- Brings one small motor's torque onto a walking robot's line shaft, slowed 1.4 to 1.
- Pinion: brass, 15 teeth, module 0.4, 20 degrees, profile shift +0.2, 3.6 mm wide. Its axis is parallel to the line shaft, 7.25 mm away.
- Along the shaft, in mm: a metal plate from 1 to 5, the pinion from 5.5 to 9.1, a clip from 9.12.
- The plate holds a bronze bush on the shaft's line, 5 mm bore and 4 long. This bush must set the mesh.
- Line shaft: 3 mm hexagon in bearings of its own, whose printed seats may stand a few hundredths of a millimetre off the bush's axis.
- Torque on this gear: 12.6 mN m rated, 35 with the motor stalled; 630 rpm, greased.
- 25 a year.

The mesh must follow the bush and not the shaft. The gear therefore has a hub of its own, 4.96 mm across and 3.8 long, that runs in the bush. The gear only turns the shaft, through a 3.15 mm hexagon that leaves 0.15 mm of play. Between the hexagon's corners and the hub's outside 0.66 mm of wall remains.

A ratio of 1.4 asks for 21 teeth. A shift of -0.2 answers the pinion's +0.2 and keeps the standard centres; the other 0.05 mm is clearance. The tip diameter is 9.04 mm.

Acetal runs quietly on a brass pinion and is strong enough: a stalled motor puts 35 / 4.2 = 8.3 N on the teeth. Hub and blank are turned together, the hexagon is broached, and the teeth are hobbed true to the hub. A countersink in the hub's end helps the shaft in.

The model, in build123d:

```python
"""Shaft gear. Its origin lies on the bush's axis, 5.5 mm along the shaft, where the teeth begin; +z points to the clip, and the hub reaches back into the plate."""

import math
from build123d import *

SHAFT_MOUTH = 3.8
GEAR_MODULE = 0.4
GEAR_TEETH = 21
GEAR_SHIFT = 0.2
GEAR_W = 3.6
GEAR_BACKLASH = 0.06
GEAR_BUSH = (5, 8, 4)
GEAR_HUB_L = 3.8
GEAR_FLOAT = 0.15
SHAFT_HEX = 3
END_CHAMFER = 0.3
RUN = 0.04  # running clearance, off the journals
DOWN = (Align.CENTER, Align.CENTER, Align.MAX)


def hexagon(across):
    with BuildSketch() as section:
        RegularPolygon(across / 2, 6, major_radius=False)
    return section.sketch


def lead_in(d, z, way):
    """The countersink of a bore's mouth at z; way points into the piece."""
    return Solid.make_cone(d / 2, 0, d / 2, Plane((0, 0, z), z_dir=(0, 0, way)))


def involute(module, teeth, backlash, helix=0, shift=0):
    """The section of a 20 degree gear with a tooth on +x."""
    slant = math.cos(math.radians(helix))
    r, angle = module * teeth / slant / 2, math.atan(math.tan(math.radians(20)) / slant)
    base, root, tip = r * math.cos(angle), r + (shift - 1.25) * module, r + (shift + 1) * module
    thinned = backlash - 2 * shift * module * math.tan(angle)

    def flank(radius, side, k):
        roll = math.acos(min(base / radius, 1))
        turn = 2 * math.pi * k / teeth + side * (math.pi / 2 / teeth - thinned / 2 / r + math.tan(angle) - angle - math.tan(roll) + roll)
        return radius * math.cos(turn), radius * math.sin(turn)

    with BuildSketch() as section:
        with BuildLine():
            for k in range(teeth):
                for side in (-1, 1):
                    Line(flank(root, side, k), flank(base, side, k))
                    ThreePointArc(flank(base, side, k), flank((base + tip) / 2, side, k), flank(tip, side, k))
                Line(flank(tip, -1, k), flank(tip, 1, k))
                Line(flank(root, 1, k), flank(root, -1, k + 1))
        make_face()
    return section.sketch


with BuildPart() as part:
    extrude(involute(GEAR_MODULE, GEAR_TEETH, GEAR_BACKLASH, shift=-GEAR_SHIFT), amount=GEAR_W)
    Cylinder((GEAR_BUSH[0] - RUN) / 2, GEAR_HUB_L, align=DOWN)  # runs in the motor plate's bush
    chamfer(part.faces().sort_by(Axis.Z)[0].edges(), END_CHAMFER)
    extrude(hexagon(SHAFT_HEX + GEAR_FLOAT), amount=GEAR_HUB_L + GEAR_W, both=True, mode=Mode.SUBTRACT)
    add(lead_in(SHAFT_MOUTH, -GEAR_HUB_L, 1), mode=Mode.SUBTRACT)

result = part.part
```
